Needed: 300 small brake pads a year, three for each machine. They stop a hand-swung jib from drifting when it is let go.

- Each pad slides in the 13 mm bore of a hollow steel screw. A stack of disc springs, 12.5 mm across, pushes it out with 1,200 N.
- From the end of the screw to the springs there are 16 mm. The rubbing surface lies 4 mm beyond the screw's end.
- One pad rubs on the outside of a steel hub 140 mm in diameter. Two rub on the flat end of another hub, 47.5 mm from its axis.
- The hubs are bare, dry steel and turn slowly, by hand.
- The drag should be about 25 N m at the first hub and 34 N m at the second, without jerks or scoring.

The drag asked for means a friction factor near 0.3: 1,200 N x 0.3 x 0.070 m = 25 N m, and two pads at 47.5 mm give 34 N m. Dry phenolic fabric laminate on steel is in that range and does not score the hub. The real factor must be measured.

The pad is a plain cylinder, turned from rod, 12.8 mm across and 20 mm long. It has 0.2 mm of play in the bore, so it slides but does not rattle. Sixteen millimetres stay guided and 4 mm stand out, which also sets the limit for wear.

Both ends are flat with 0.5 mm chamfers, so it can go in either way round. The face carries 1,200 N / 109 mm² = 11 MPa. On the round hub, a flat face touches along a line at first. It must wear 0.25 mm at the middle before it bears fully, so that joint needs resetting after running in.

CAD program (CadQuery, mm):

```python
"""Friction pad. Its rubbing face is at z = 0, and the screw's end at z = 4."""

import cadquery as cq

DRAG_PAD_L = 20


result = cq.Workplane("XY").circle(6.4).extrude(DRAG_PAD_L).faces("<Z or >Z").edges().chamfer(0.5)
```
